The output member of a joint reducer. Heights are from the plane between its two discs.

- The robot arm seats at +54.5 on a 182 h7 spigot, also a seal's track. Midway between cranks it has M12 screws at radius 70 (0 and ±16 degrees) and radius 50, and one 6 mm dowel at 60.5 (+8 degrees).
- A bearing ring of 160 bore spans +19 to +31.
- Three cranks at radius 47 run in 42 mm cups, outer faces at +32, pushed outward. Their 78 mm gears turn between +39 and +46.
- A 40 mm passage stays open.
- An end plate at -19 has per gap M10 screws at 55.5, ±10 degrees, and an 8 mm, 1:50 pin at 42.5. It passes on 2,695 N m momentarily.
- Between lie discs orbiting by 1.6. Their windows run from radius 30 to 71, 26.6 wide inside, flanks splayed 30 degrees each side.
- 10,000 a year.

Plate, gear pockets and three posts are one sand casting in ductile iron, so no joint is needed at the posts' roots, where bending is highest. Each post takes about 18 kN at its tip, which gives some 100 MPa at the root.

The posts fill the windows less the orbit: they run from radius 34 to 67 and, as drawn, keep at least 2.4 mm from the moving discs. That is enough to leave flanks and root fillets as cast, with 1.5 degrees of draft.

Three 80 mm pockets, 17 deep, sink the gears below the arm's face and leave a 4 mm rim outside them. Under each pocket the cup's bore is 41.98, a 0.02 press, with a circlip groove that takes the outward push. The M12 threads go in the solid between pockets, though they come within 2.6 mm of a pocket.

Hub and cup bores are ground, and the taper holes reamed, with the end plate screwed on, so both ends of each crank line up.

The part in CadQuery (millimetres):

```python
"""Carrier."""

from math import asin, cos, degrees, hypot, radians, sin, tan
import cadquery as cq

HEIGHT = 92.5
BACK_Z = -38  # the end plate's back face
FACE_Z = BACK_Z + HEIGHT  # the output face
EDGE = 0.5  # usual chamfer
LEAD_IN = 1  # chamfer where a bearing goes on
RING_W = 30  # width of the pin ring
CRANKS, CRANK_R = 3, 47
CENTRE_BORE = 40  # the way of the motor's pinion shaft
MAIN_BORE = 160
MAIN_W = 16
HUB_PRESS = 0.04
HUB_D = MAIN_BORE + HUB_PRESS
SHOULDER_Z = RING_W / 2 + MAIN_W
TAPER_D = 42
TAPER_W = 15
CUP_PRESS = 0.02  # the cups sit without play when the torque reverses
CUP_BORE = TAPER_D - CUP_PRESS
WASHER_T = 2
SHIM_T = 0.8
CONE_Z = RING_W / 2 + WASHER_T
CUP_Z = CONE_Z + TAPER_W
BORE_CLIP_Z = CUP_Z + SHIM_T
BORE_CLIP_T, BORE_GROOVE_D, BORE_GROOVE_W = 1.75, 44.5, 1.85  # DIN 472, 42
CARRIER_D = 182  # h7 spigot and seal track
POCKET_D, POCKET_DEPTH = 80, 17
STEP_D, STEP_DEPTH = 81, 3.5
THROAT_D = 70
OUTPUT_THREAD, OUTPUT_SINK_D = 12, 14  # M12
OUTPUT_THREAD_DEPTH, OUTPUT_DRILL_D, OUTPUT_DRILL_DEPTH = 18, 10.2, 24
OUTPUT_OUTER_R, OUTPUT_INNER_R, OUTPUT_SPREAD = 70, 50, 16
LOCATOR_D, LOCATOR_R, LOCATOR_ANGLE = 6, 60.5, -52  # H7 for an ISO 8734 dowel
LOCATOR_DEPTH = 10
WEB_Z = 19  # inner faces of carrier and end plate
POST_TURN = 180 / CRANKS
POST_INNER, POST_OUTER, POST_NOSE, POST_FLANK = 34, 67, 22, 30  # trapezoid: radii, inner width, flank angle
POST_CORNER, POST_ROOT, POST_DRAFT = 5, 3, 1.5
SCREW_D = 10
SCREW_R, SCREW_SPREAD = 55.5, 10
SCREW_THREAD_DEPTH, SCREW_DRILL_D, SCREW_DRILL_DEPTH = 20, 8.5, 25
DOWEL_D, DOWEL_L, DOWEL_TAPER, DOWEL_R = 8, 30, 1 / 50, 42.5  # ISO 8736 taper pins with a pulling thread
DOWEL_DRIVE = 0.4  # past hand-tight: 0.008 of interference, which takes about 8 kN to pull
DOWEL_TIP_Z = DOWEL_L / 2 - WEB_Z
DOWEL_DEPTH, DOWEL_DRILL_D, DOWEL_DRILL_DEPTH = 17, 7.7, 19  # in the posts
DRILL_POINT, REAM_STOCK, REAM_ROOM = 140, 0.2, 1.5


def polar(radius, angle):
    return radius * cos(radians(angle)), radius * sin(radians(angle))


CRANK_ANGLES = [360 / CRANKS * k for k in range(CRANKS)]
POST_ANGLES = [a + POST_TURN for a in CRANK_ANGLES]
CRANK_PLACES = [polar(CRANK_R, a) for a in CRANK_ANGLES]
SCREW_PLACES = [polar(SCREW_R, a + side * SCREW_SPREAD) for a in POST_ANGLES for side in (-1, 1)]
DOWEL_PLACES = [polar(DOWEL_R, a) for a in POST_ANGLES]
OUTPUT_GROUP = [(OUTPUT_OUTER_R, -OUTPUT_SPREAD), (OUTPUT_INNER_R, 0), (OUTPUT_OUTER_R, 0), (OUTPUT_OUTER_R, OUTPUT_SPREAD)]
OUTPUT_PLACES = [polar(r, a + off) for a in POST_ANGLES for r, off in OUTPUT_GROUP]
LOCATOR_PLACE = polar(LOCATOR_R, LOCATOR_ANGLE)


def round_piece(*corners):
    """A round piece about Z, from the corners (diameter, z) of its half section."""
    points = [(d / 2, z) for d, z in corners]
    return cq.Workplane("XZ").polyline(points).close().revolve(360, (0, 0, 0), (0, 1, 0))


def blind_hole(d, depth, sink_d, drill_d=None, drill_depth=None):
    """A countersunk hole down from z = 0 that ends in the drill's point; a tapped one is drilled deeper."""
    steps = [(d, -depth)] + ([(drill_d, -depth), (drill_d, -drill_depth)] if drill_d else [])
    tip = steps[-1][1] - steps[-1][0] / 2 / tan(radians(DRILL_POINT / 2))
    return round_piece((0, 0), (sink_d, 0), (d, (d - sink_d) / 2), *steps, (0, tip))


def through_hole(d, low, high, edge):
    """A hole from low to high, chamfered at both mouths."""
    return round_piece((0, low), (d + 2 * edge, low), (d, low + edge),
                       (d, high - edge), (d + 2 * edge, high), (0, high))


def dowel_seat(z):
    """(Diameter, z) of the one taper that runs through the end plate into a post."""
    return DOWEL_D + (DOWEL_TIP_Z - DOWEL_DRIVE - z) * DOWEL_TAPER, z


def dowel_hole(mouth_z, end_z):
    """A length of that taper, with a chamfered mouth."""
    return round_piece((0, mouth_z), (dowel_seat(mouth_z)[0] + 2 * EDGE, mouth_z), dowel_seat(mouth_z + EDGE),
                       dowel_seat(end_z), (0, end_z))


def post_outline():
    """A carrier post at its root, lying along +X."""
    flank = radians(POST_FLANK)
    flank_offset = POST_NOSE / 2 * cos(flank) - POST_INNER * sin(flank)
    far_x, far_y = polar(POST_OUTER, POST_FLANK + degrees(asin(flank_offset / POST_OUTER)))
    return (
        cq.Sketch()
        .segment((POST_INNER, -POST_NOSE / 2), (far_x, -far_y))
        .arc((far_x, -far_y), (POST_OUTER, 0), (far_x, far_y))
        .segment((far_x, far_y), (POST_INNER, POST_NOSE / 2))
        .segment((POST_INNER, POST_NOSE / 2), (POST_INNER, -POST_NOSE / 2))
        .assemble()
        .vertices()
        .fillet(POST_CORNER)
    )


def cut_at(body, tool, places, z=0):
    """Cut the tool from the body at each (x, y), raised to z."""
    for x, y in places:
        body = body.cut(tool.translate((x, y, z)))
    return body


floor_z, ledge_z = FACE_Z - POCKET_DEPTH, FACE_Z - STEP_DEPTH
carrier = round_piece(
    (CENTRE_BORE, WEB_Z),
    (HUB_D - 2 * LEAD_IN, WEB_Z), (HUB_D, WEB_Z + LEAD_IN),
    (HUB_D, SHOULDER_Z),
    (CARRIER_D - 2 * EDGE, SHOULDER_Z), (CARRIER_D, SHOULDER_Z + EDGE),
    (CARRIER_D, FACE_Z - EDGE), (CARRIER_D - 2 * EDGE, FACE_Z),
    (STEP_D, FACE_Z), (STEP_D, ledge_z),
    (THROAT_D + 2 * LEAD_IN, ledge_z), (THROAT_D, ledge_z - LEAD_IN),
    (THROAT_D, floor_z),
    (CENTRE_BORE + 2 * LEAD_IN, floor_z), (CENTRE_BORE, floor_z - LEAD_IN),
)

# Three posts reach from the carrier's web through the discs; flanks and roots stay as cast
post = (
    cq.Workplane("XY", origin=(0, 0, WEB_Z))
    .placeSketch(post_outline())
    .extrude(-2 * WEB_Z, taper=POST_DRAFT)
)
for angle in POST_ANGLES:
    carrier = carrier.union(post.rotate((0, 0, 0), (0, 0, 1), angle))
carrier = (
    carrier.edges()
    .filter(lambda e: abs(e.Center().z - WEB_Z) < 0.01 and hypot(e.Center().x, e.Center().y) > POST_INNER / 2)
    .fillet(POST_ROOT)
)

# Gear pockets, and under them the cups' bores with their circlip grooves, whose outer wall takes the preload
carrier = cut_at(carrier, through_hole(CUP_BORE, WEB_Z, floor_z, EDGE), CRANK_PLACES)
pocket = cq.Workplane("XY").circle(POCKET_D / 2).extrude(-POCKET_DEPTH)
carrier = cut_at(carrier, pocket, CRANK_PLACES, FACE_Z)
groove = cq.Workplane("XY").circle(BORE_GROOVE_D / 2).extrude(-BORE_GROOVE_W)
carrier = cut_at(carrier, groove, CRANK_PLACES, BORE_CLIP_Z + BORE_CLIP_T)

# Output face
output_hole = blind_hole(OUTPUT_THREAD, OUTPUT_THREAD_DEPTH, OUTPUT_SINK_D, OUTPUT_DRILL_D, OUTPUT_DRILL_DEPTH)
carrier = cut_at(carrier, output_hole, OUTPUT_PLACES, FACE_Z)
locator_hole = blind_hole(LOCATOR_D, LOCATOR_DEPTH, LOCATOR_D + 2 * EDGE, LOCATOR_D - REAM_STOCK, LOCATOR_DEPTH + REAM_ROOM)
carrier = cut_at(carrier, locator_hole, [LOCATOR_PLACE], FACE_Z)

# Post ends
screw_hole = blind_hole(SCREW_D, SCREW_THREAD_DEPTH, SCREW_D + 2 * EDGE, SCREW_DRILL_D, SCREW_DRILL_DEPTH)
carrier = cut_at(carrier, screw_hole.rotate((0, 0, 0), (1, 0, 0), 180), SCREW_PLACES, -WEB_Z)
dowel_drill = blind_hole(DOWEL_DRILL_D, DOWEL_DRILL_DEPTH, DOWEL_D)
carrier = cut_at(carrier, dowel_drill.rotate((0, 0, 0), (1, 0, 0), 180), DOWEL_PLACES, -WEB_Z)
carrier = cut_at(carrier, dowel_hole(-WEB_Z, DOWEL_DEPTH - WEB_Z), DOWEL_PLACES)

result = carrier
```
